A 10.5 kg battery sits in a well in the chassis plate of a mobile robot that travels by van between hirers. The well holds it sideways; this part keeps it from jumping out.

Heights are from the plate's upper face, widths from the battery's centreline.
- The battery is 320 mm long and 170 mm wide, and its flat top stands 18 mm above the plate. Its well is 172 mm wide.
- The plate has one M4 thread on each side, 101 mm from the centreline and 90 mm behind the battery's middle.
- Two foam pads, 30 x 20 mm and 6 mm thick, lie on the battery in line with the threads, 70 mm either side of the centreline, with the 20 mm across the battery. They should be squeezed to 4 mm.
- A jolt may lift the battery with a net force equal to its own weight, 103 N.
- The battery must come out with hand tools.
- Dry indoor air; 300 a year.

Holding down a box between two threads calls for a hat-shaped strap. Laser-cut and bent DC01 sheet, zinc plated, needs no tooling of its own at 300 a year.

The inside height is the battery's 18 mm plus 4 mm of squeezed foam: 22 mm. Screwing the feet flat to the plate therefore sets the squeeze, with no adjustment. The inside width is 174 mm, 2 mm clear of the battery on each side, and the feet land just outside the well.

The strap is 30 mm wide, like the pads, and 2 mm thick. It sits 90 mm behind the battery's middle, so a jolt tips the battery about its rear lower edge, 70 mm behind the strap, and the strap must hold 103 x 160 / 70 = 235 N. Each pad passes on 118 N, 17 mm from the upright leg. That is 2.0 Nm on 30 x 2² / 6 = 20 mm³, or 100 MPa, and DC01 may yield from 140 MPa. Sheet of 1.5 mm has only 11.25 mm³: at 178 MPa it could set in a jolt and lose some of its squeeze. The bends have an inside radius equal to the thickness.

Each foot has one 4.5 mm hole, so two screws free the strap.

CAD program (CadQuery, mm):

```python
"""Battery strap."""

import cadquery as cq

SKIN = 3
SKIRT_TOP = 181
PLATE_TOP = SKIRT_TOP - SKIN
BATTERY, TRAY_BOTTOM, TRAY_T = (320, 170, 140), 54, 2
FOAM = 4
CLEARANCE = {2.5: 2.9, 3: 3.4, 4: 4.5, 5: 5.5, 6: 6.6, 8: 9, 10: 11}

BATTERY_TOP = TRAY_BOTTOM + TRAY_T + BATTERY[2]
STRAP_SCREWS = [(0, s * (BATTERY[1] / 2 + 16)) for s in (1, -1)]

half, high, brim, t = BATTERY[1] / 2 + 2, BATTERY_TOP + FOAM - PLATE_TOP, 22, 2
end = half + brim

part = (
    cq.Workplane("YZ")
    .polyline([
        (-end, 0), (-half, 0), (-half, high), (half, high), (half, 0), (end, 0),
        (end, t), (half + t, t), (half + t, high + t),
        (-half - t, high + t), (-half - t, t), (-end, t),
    ])
    .close()
    .extrude(15, both=True)
)

# Inside of the bends
part = (
    part.edges("|X")
    .filter(lambda e: abs(e.Center().y) < end - 1 and 1 < e.Center().z < high + 1)
    .fillet(t)
)

# Outside of the bends
part = (
    part.edges("|X")
    .filter(lambda e: abs(e.Center().y) < end - 1 and not 1 < e.Center().z < high + 1)
    .fillet(2 * t)
)

screw_holes = cq.Workplane("XY").pushPoints(STRAP_SCREWS).circle(CLEARANCE[4] / 2).extrude(t)

result = part.cut(screw_holes)
```
